A grease cylinder keeps each track of a crawler undercarriage tight. This part is the wall it pushes against, inside the hollow side beam. Datum: the cylinder's axis.

- Beam inside: walls of 6 mm plate at 104 mm to each side; a roof whose ridge is 94 mm above the axis and falls 10 degrees both ways; inner bend radii 14 mm. The beam is open below.
- Thrust: 94 kN along the axis when the recoil spring reaches its stop. It arrives through a hardened ring, 56 mm outside and 35 inside.
- The cylinder rocks slightly on that ring. Its 30 mm spigot reaches 11 mm into this part.
- Two screws with 12 mm shoulders pass through, 36 mm above and below the axis. They only stop the cylinder from turning or dropping out, and must not hinder the rocking.
- A roller turns underneath; its flange comes up to 83 mm below the axis.
- 240 a year.

The thrust lands in the middle of a 208 mm gap between thin walls, so this is a plate in bending. I use 25 mm S355, laser cut. Plate as thin as the beam's 6 mm would have only a seventeenth of its section modulus.

The outline follows the beam's inside, so both walls and the roof can be welded all along. The foot ends 65 mm below the axis, 18 mm clear of the roller's flange.

The centre hole is 31 mm, which gives the spigot 0.5 mm all round and leaves the whole 35 to 56 mm ring bearing on steel. The screw holes are drilled 14 mm, 1 mm clear all round, so the cylinder can rock without bending its screws.

With 100 mm of height left at the holes, a strip between the walls alone would see 47 kN x 89 mm / 10,400 mm³ = 400 MPa, above yield. The roof weld must help, so the first frame is to be strain gauged at 94 kN.

CAD program (build123d, mm):

```python
"""Bulkhead."""

import math
from collections import namedtuple
from build123d import *

def cos(degrees):
    return math.cos(math.radians(degrees))


def tan(degrees):
    return math.tan(math.radians(degrees))


Drilling = namedtuple("Drilling", "at along d depth pitch thread flat fit", defaults=(0, 0, False, False))
DOWN = (0, 0, -1)
EDGE_BREAK = 0.25  # on cut edges that a hand meets
COARSE = {5: 0.8, 6: 1, 8: 1.25, 10: 1.5, 12: 1.75, 14: 2, 16: 2}
RIGHT, LEFT = SIDES = -1, 1
AXLE_Z = 281  # sprockets, idlers and tensioners
BEAM_HALF, BEAM_FOOT, RIDGE_Z, ROOF = 110, 110, 381, 10
WALL, BEAM_R = 6, 20  # the thickest plate that the brake bends at this length
BULKHEAD_T, BULKHEAD_FOOT = 25, 216
BARREL_SPIGOT = 30
BARREL_BOLT_Y = 36
BARREL_SHOULDER = (12, 45)
BARREL_FLOAT = 2


def path(corners, closed=True):
    """Lines and arcs (start, end, point on the arc or None) through corners (x, y); a third number rounds the corner, or chamfers it if negative."""
    cuts = []
    for k, (x, y, *size) in enumerate(corners):
        here = Vector(x, y)
        if not size or not size[0] or not closed and k in (0, len(corners) - 1):
            cuts.append((here, here, None))
            continue
        back, on = ((Vector(*corners[j % len(corners)][:2]) - here).normalized() for j in (k - 1, k + 1))
        half = math.acos(back.dot(on)) / 2
        leg = size[0] / math.tan(half) if size[0] > 0 else -size[0]
        crown = here + (back + on).normalized() * size[0] * (1 / math.sin(half) - 1) if size[0] > 0 else None
        cuts.append((here + back * leg, here + on * leg, crown))
    steps = []
    for k, cut in enumerate(cuts):
        steps.append(cut)
        if closed or k < len(cuts) - 1:
            steps.append((cut[1], cuts[(k + 1) % len(cuts)][0], None))
    return [step for step in steps if (step[0] - step[1]).length > 1e-6]


def sketch_of(steps, plane=Plane.XY):
    with BuildSketch() as sketch:
        with BuildLine():
            add([Edge.make_line(a, b) if crown is None else Edge.make_three_point_arc(a, crown, b) for a, b, crown in steps])
        make_face()
    face = sketch.sketch.face()
    return plane * (face if face.normal_at().Z > 0 else -face)


def outline(corners, plane=Plane.XY):
    return sketch_of(path(corners), plane)


def mirrored(half):
    """A whole outline from its half at +x."""
    return [*half, *((-x, *rest) for x, *rest in reversed(half) if x)]


def tap_drill(hole):
    return round(hole.d - hole.pitch + 0.01, 1)


def drill(holes):
    for hole in holes:
        r = (tap_drill(hole) if hole.pitch and hole.thread < hole.depth else hole.d) / 2
        wall = [(hole.d / 2, 0), (hole.d / 2, hole.thread), (r, hole.thread)] if r < hole.d / 2 else [(r, 0)]
        place = Plane(hole.at, z_dir=hole.along)
        tool = [(0, -0.001), (hole.d / 2, -0.001), *wall[1:], (r, hole.depth), (0, hole.depth + (0 if hole.flat else r / tan(59)))]
        revolve(outline(tool, Plane(hole.at, place.x_dir, -place.y_dir)), axis=Axis(hole.at, hole.along), mode=Mode.SUBTRACT)


def through(places, top, d, depth, tapped=False, fit=False):
    """Holes down through a plate or flange."""
    return [Drilling((x, y, top), DOWN, d, depth, COARSE[d] if tapped else 0, depth if tapped else 0, True, fit) for x, y in places]


def break_edges(piece, thickness):
    """Chamfers the cut edges on both sides of the plate that is being built."""
    def is_square(edge):
        a, b = (face.normal_at(edge @ 0.5) for face in piece.faces() if any(edge.is_same(other) for other in face.edges()))
        return abs(a.dot(b)) < 0.01

    chamfer([edge for edge in piece.edges() if abs(edge.length - thickness) > 0.01 and is_square(edge)], EDGE_BREAK)


def beam_line(inset):
    """The beam's section at a depth under its outside, as corners (y, z) from one foot over the roof to the other."""
    half, ridge = BEAM_HALF - inset, RIDGE_Z - inset / cos(ROOF)
    radius = BEAM_R - inset
    return mirrored([(half, BEAM_FOOT), (half, ridge - half * tan(ROOF), radius), (0, ridge, radius)])


def beam_inside(foot):
    """The inside of the beam down to that height, about the tensioner's axis."""
    return [(y, (foot if z == BEAM_FOOT else z) - AXLE_Z, *r) for y, z, *r in beam_line(WALL)]


BULKHEAD_OUTLINE = beam_inside(BULKHEAD_FOOT)
BARREL_BOLTS = [(0, way * BARREL_BOLT_Y) for way in SIDES]
BULKHEAD_HOLES = [*through([(0, 0)], BULKHEAD_T, BARREL_SPIGOT + BARREL_FLOAT / 2, BULKHEAD_T),
                  *through(BARREL_BOLTS, BULKHEAD_T, BARREL_SHOULDER[0] + BARREL_FLOAT, BULKHEAD_T)]
corners = BULKHEAD_OUTLINE
thickness = BULKHEAD_T
windows = ()
holes = BULKHEAD_HOLES
brushed = False

with BuildPart() as piece:
    extrude(outline(corners), thickness)
    for window in windows:
        extrude(outline(window), thickness, mode=Mode.SUBTRACT)
    drill(holes)
    if brushed:
        break_edges(piece, thickness)

result = piece.part
```
